- Joins the wooden handle of a log lifter to its steel head.
- Datum: the front end (nose) on the handle's axis.
- Handle: ash, tapered from 32 mm at the nose to 53 mm at 298 mm. It must sit without play, and a broken stub must come out with hand tools.
- A stock 4.5 x 25 mm countersunk wood screw keeps the handle from turning or pulling out; its place is free.
- Steel pieces are attached permanently on top at 4 to 32 mm and 204 to 280 mm, and underneath at about 20 to 69 mm.
- Worst load: 437 Nm of bending in the vertical plane, about 106 mm from the nose.
- Outdoors, wet and frost. The whole tool may weigh 5 kg.
- 4,000 a year.

The handle's taper sets the bore, so the socket is a cone: 36 mm across outside at the nose and 56 mm at the mouth, 285 mm long. That covers the rear attachments and stops 13 mm short of the taper's end, so the wood wedges before its full diameter reaches the mouth.

The wall is 2 mm of S355. At 106 mm the section modulus is about 2,570 mm³, and 437 Nm gives 170 MPa, even if the wood carries nothing. S355 also welds well, which the attachments need.

At this number a cone needs no die. A laser-cut sector is rolled and butt-welded, then powder-coated. The seam runs along one side, where vertical bending is least. The screw hole is on the other side for the same reason, 238 mm from the nose, 5 mm across and countersunk.

Both ends are open, so a stub can be driven out from the nose towards the wider mouth.

The model, in CadQuery:

```python
"""Socket. Conical sleeve along Y."""

from math import atan, degrees, radians, tan
import cadquery as cq

SOCKET_L, NOSE_D, MOUTH_D, SOCKET_T = 285, 36, 56, 2
TAPER = degrees(atan((MOUTH_D - NOSE_D) / 2 / SOCKET_L))
SCREW_AT = 238
SCREW_HOLE = 5
SCREW_SINK = 7.8


def socket_r(at):
    return NOSE_D / 2 + at * tan(radians(TAPER))


# Rolled and butt-welded along its far side, where bending is least
socket = (
    cq.Workplane("XY")
    .polyline([
        (NOSE_D / 2 - SOCKET_T, 0),
        (NOSE_D / 2, 0),
        (MOUTH_D / 2, SOCKET_L),
        (MOUTH_D / 2 - SOCKET_T, SOCKET_L),
    ])
    .close()
    .revolve(360, (0, 0, 0), (0, 1, 0))
)

# Countersunk screw hole, open outwards past the sloping wall
screw = (
    cq.Workplane("XY", origin=(socket_r(SCREW_AT), SCREW_AT, 0))
    .polyline([
        (-2 * SOCKET_T, 0),
        (-2 * SOCKET_T, SCREW_HOLE / 2),
        (-(SCREW_SINK - SCREW_HOLE) / 2, SCREW_HOLE / 2),
        (0, SCREW_SINK / 2),
        (2 * SOCKET_T, SCREW_SINK / 2),
        (2 * SOCKET_T, 0),
    ])
    .close()
    .revolve(360, (0, 0, 0), (1, 0, 0))
)

result = socket.cut(screw)
```
